- The top surface of a drone's tailplane, which sits between two fins.
- Datum: leading edge and centreline. The fins' stubs meet it at x ±497.
- Section, the same along the span: chord 222, 12.9 high at 60 aft, straight from 84 aft to a trailing edge 0.5 high. The lower skin meets it on the chord plane.
- Bonded to a spar at 53 aft and a second at 169 aft. Two webs, at 92 and 129 aft, reach only to x ±328; end ribs start at x ±485.
- Elevator from x -415 to 415, its hinge axis 172 aft, close under this skin. It swings ±25°.
- Tail load 100 N at 30 m/s and full elevator.
- Sun and dew, -10 to 45 °C; 60 a year.

What settles the wall here is the skin outboard of the webs, where it spans about 112 mm between the spars. At 100 N over 0.22 m², or 455 Pa, I estimate that 0.96 mm of ASA bows a little under 1 mm there. A wall of 0.72 mm would bow (0.96/0.72)³ = 2.4 times as far.

The skin is vacuum-formed from 1 mm sheet in a hollow mould, then routed and painted. ASA stands the sun, and a simple mould suits 60 a year. The nose has at least 13° of draft for release, and the edge stops 0.09 mm short of the chord plane, for the joint with the lower skin.

One cut-out makes room for the elevator. It starts 1 mm ahead of the hinge axis and reaches to x ±416.5, so the elevator has 1.5 mm at each end. Beyond it the skin keeps its full chord, in two strips 80 mm wide.

The model, in FreeCAD:

```python
"""Upper tailplane skin. x = 0 is the centreline, z = 0 the chord plane; y runs aft, with the leading edge at y = 1643."""

import math
import FreeCAD as App
import Part
from FreeCAD import Vector

LIP = 0.09  # each skin stops so far short of the parting
DRAFT = 3  # where the nose's ellipse starts, in degrees of its parameter; this skin leans 13° there
TAIL_FOIL = (0.058, 0.27, 0.38)
TRAILING_SHARE, TRAILING_LEAST = 0.0023, 0.48  # half thickness of the trailing edge
TAIL_WALL = 0.96
TAIL_X, TAIL_NOSE, TAIL_CHORD = 497, 1643, 222
ELEVATOR_X, ELEVATOR_Y = 415, 1815
END_GAP = 1.5
KNUCKLE, HINGE_DEPTH = 1, 2.8  # the axis lies so far behind the fixed face and under the top one


def spread(first, last, count):
    return [first + (last - first) * k / (count - 1) for k in range(count)]


FOIL_RUNS = [spread(0, 1, 7) + spread(1, 2, 6)[1:], [2, 3]]


def ordinate(t, chord, height, crest, straight):
    """A point on one side of an aerofoil: t 0 to 1 is its elliptic nose, to 2 its crown, to 3 its straight run."""
    if t < 1:
        start = math.radians(DRAFT)
        turn = start + (math.pi / 2 - start) * t
        return chord * crest * (1 - math.cos(turn) / math.cos(start)), chord * height * (math.sin(turn) - math.sin(start)) / (1 - math.sin(start))
    crown, run = straight - crest, 1 - straight
    fall = (chord * height - max(chord * TRAILING_SHARE, TRAILING_LEAST)) / (crown ** 2 + 2 * crown * run)
    on_crown, on_run = crown * min(t - 1, 1), run * max(t - 2, 0)
    return chord * (crest + on_crown + on_run), chord * height - fall * (on_crown ** 2 + 2 * crown * on_run)


def skirted(runs, depth):
    """A half section, closed by a drafted skirt that reaches past the parting."""
    curve, straight = runs
    first, last = curve[0], straight[-1]
    out = (last - first).normalize() * 0.3
    low = [Vector(p.x, p.y, -depth) for p in (last + out, first - out)]
    spline = Part.BSplineCurve()
    spline.interpolate(Points=curve, Parameters=[float(k) for k in range(len(curve))])
    corners = straight + low + [first]
    lines = [Part.LineSegment(a, b).toShape() for a, b in zip(corners, corners[1:])]
    return Part.Wire([spline.toShape()] + lines)


def foil_point(x, nose, chord, foil, t, inset):
    (y, z), (y0, z0), (y1, z1) = (ordinate(t + step, chord, *foil) for step in (0, -0.001, 0.001))
    return Vector(x, nose + y, z) + Vector(0, z1 - z0, y0 - y1).normalize() * inset


def foil_side(x, nose, chord, foil, inset=0):
    """The runs of points of the upper side of an aerofoil across x, inset under its skin."""
    return [[foil_point(x, nose, chord, foil, t, inset) for t in run] for run in FOIL_RUNS]


def tailplane_form(inset=0):
    reach = TAIL_X + 8 + inset
    profile = skirted(foil_side(-reach, TAIL_NOSE, TAIL_CHORD, TAIL_FOIL, inset), 1 + inset)
    return Part.Face(profile).extrude(Vector(2 * reach, 0, 0))


def both_ways(half, middle=0):
    return middle - half, middle + half


def brick(x, y, z):
    (x0, x1), (y0, y1), (z0, z1) = sorted(x), sorted(y), sorted(z)
    return Part.makeBox(x1 - x0, y1 - y0, z1 - z0, Vector(x0, y0, z0))


# The hinge lies square under the straight run of the skin
a, b = foil_side(0, TAIL_NOSE, TAIL_CHORD, TAIL_FOIL)[1]
hinge_y = ELEVATOR_Y + HINGE_DEPTH * (b - a).normalize().z
behind_hinge = brick(both_ways(ELEVATOR_X + END_GAP), (hinge_y - KNUCKLE, 1900), both_ways(30))

part = tailplane_form().common(brick(both_ways(TAIL_X), (1600, 1900), (LIP, 30)))
part = part.cut(tailplane_form(TAIL_WALL))
part = part.cut(behind_hinge)

result = part
Part.show(result)
```
